The right arm of a toy robot ends in a nozzle, which a child plugs on and pulls off.

- Forearm's end: a round tube, 15.8 mm outside and 13.4 mm inside, the bore being free for 2.9 mm.
- Four ribs, 2.4 mm wide, run along the forearm and reach radius 9.6 mm at its end. They should appear to carry on over the nozzle.
- A finger may press on the tip with 10 N, square to the arm.
- Pull-off force between 20 and 35 N.
- Orange, tough, no sharp points; 200,000 a year.

The finger tries to lever the nozzle out of the tube. At a length of 9.5 mm that is 10 × 9.5 = 95 N mm. The shoulder bears on the tube's rim at radius 7.9 mm, so even the weakest allowed grip of 20 N resists with 158 N mm. The nozzle can stay short and needs no catch.

It is one ABS moulding, parted at the shoulder. The spigot is 13.3 mm across and 2.9 mm long, with four small ribs that each stand 0.04 mm over the bore. They crush a little, so the fit doesn't hang on the last hundredths of two mouldings. Their pull-off force is still to be measured on the first mouldings; if it lies outside 20 to 35 N, the ribs' height must change.

Outside, a cone narrows from 15.8 to 8.4 mm over 6 mm and ends in a short barrel with a rounded edge. Four 2.4 mm ribs continue those of the forearm and run out on the barrel, 0.4 mm past the cone. The inside is hollow from the spigot's end, and the mouth is a blind, tapered recess 2 mm deep.

The part in FreeCAD (millimetres):

```python
"""Nozzle."""

import math
import FreeCAD as App
import Part
from FreeCAD import Vector

WALL = 1.2
DRAFT = 1.0
CORE_DRAFT = 0.6  # of the spigot
LEAD_IN = 0.3
CRUSH = 0.08  # the spigot's four ribs are this much larger across than the bore: they are meant to take 20 to 35 N by hand, and give way to the mouldings' scatter
CRUSH_RIB = (0.2, 1.8, 0.8)  # crest wide and long, and the ramp before it
SLIP = 0.1  # play of the spigot between its ribs
BULB, BULB_RIB, BULB_RIB_WIDE = [(4.3, 0), (6.9, 7.5), (7.9, 20)], [(6.2, 8), (8.4, 10.5), (9.6, 20)], 2.4
NOZZLE_CONE, NOZZLE_R, NOZZLE_LONG, NOZZLE_MOUTH, SPIGOT = 6, 4.2, 9.5, (6.2, 3.6, 2), 2.9

ORIGIN, Z_AXIS = Vector(0, 0, 0), Vector(0, 0, 1)


def tan(degrees):
    return math.tan(math.radians(degrees))


def polygon(points):
    """A closed wire through the points."""
    return Part.makePolygon(points + points[:1])


def turned(profile):
    """Revolves (r, z) corners about the z axis."""
    face = Part.Face(polygon([Vector(r, 0, z) for r, z in profile]))
    return face.revolve(ORIGIN, Z_AXIS, 360)


def crush_ribs(d, count):
    """Ribs that go down from z = 0 along a peg for a socket of size d."""
    (crest, long, ramp), top = CRUSH_RIB, (d + CRUSH) / 2
    sections = []
    for z, r in ((0, top), (-long, top), (-long - ramp, top - 0.2)):
        sections.append(polygon([
            Vector(r, -crest / 2, z),
            Vector(r, crest / 2, z),
            Vector(r - 0.4, crest / 2 + 0.4, z),
            Vector(r - 0.4, -crest / 2 - 0.4, z),
        ]))
    rib = Part.makeLoft(sections, True, True)
    return [rib.rotated(ORIGIN, Z_AXIS, 360 * k / count) for k in range(count)]


def ribbed_peg(d, length, count):
    """A drafted round peg for a socket of diameter d, down from z = 0."""
    root, tip = (d - SLIP) / 2, (d - SLIP) / 2 - length * tan(CORE_DRAFT)
    peg = turned([(0, 0), (root, 0), (tip, LEAD_IN - length), (tip - LEAD_IN, -length), (0, -length)])
    return peg.multiFuse(crush_ribs(d, count)).removeSplitter()


def bulb_ribs(profile, length):
    """Four ribs in line with the forearm's, cut from a revolved profile."""
    w, reach = BULB_RIB_WIDE / 2, BULB_RIB[-1][0] + 1
    top = w - length * tan(DRAFT)
    section = polygon([Vector(-reach, y, z) for y, z in ((-w, 0), (w, 0), (top, length), (-top, length))])
    bar = Part.Face(section).extrude(Vector(2 * reach, 0, 0))
    cross = bar.fuse(bar.rotated(ORIGIN, Z_AXIS, 90)).removeSplitter()
    return cross.common(turned([(0, profile[0][1]), *profile, (0, profile[-1][1])]))


r, rib = BULB[-1][0], BULB_RIB[-1][0]
seat = r - WALL

nozzle = turned([(0, 0), (r, 0), (NOZZLE_R, NOZZLE_CONE), (NOZZLE_R - 0.1, NOZZLE_LONG), (0, NOZZLE_LONG)])
rim = [e for e in nozzle.Edges if isinstance(e.Curve, Part.Circle) and abs(e.CenterOfMass.z - NOZZLE_LONG) < 0.01]
nozzle = nozzle.makeFillet(0.6, rim)

ribs = bulb_ribs([(rib, 0), (rib - 0.3, 1.8), (rib - 2.6, 5), (NOZZLE_R - 0.5, NOZZLE_CONE + 0.6)], NOZZLE_LONG)
nozzle = nozzle.fuse(ribs).removeSplitter()
nozzle = nozzle.fuse(ribbed_peg(2 * seat, SPIGOT, 4)).removeSplitter()

nozzle = nozzle.cut(turned([(0, -SPIGOT), (seat - 1.2, -SPIGOT), (seat - 1.3, 1.4), (2.8, NOZZLE_CONE - 0.8), (0, NOZZLE_CONE - 0.8)]))
mouth, floor, deep = NOZZLE_MOUTH
nozzle = nozzle.cut(turned([(0, NOZZLE_LONG), (mouth / 2, NOZZLE_LONG), (floor / 2, NOZZLE_LONG - deep), (0, NOZZLE_LONG - deep)]))

result = nozzle.removeSplitter()
Part.show(result)
```
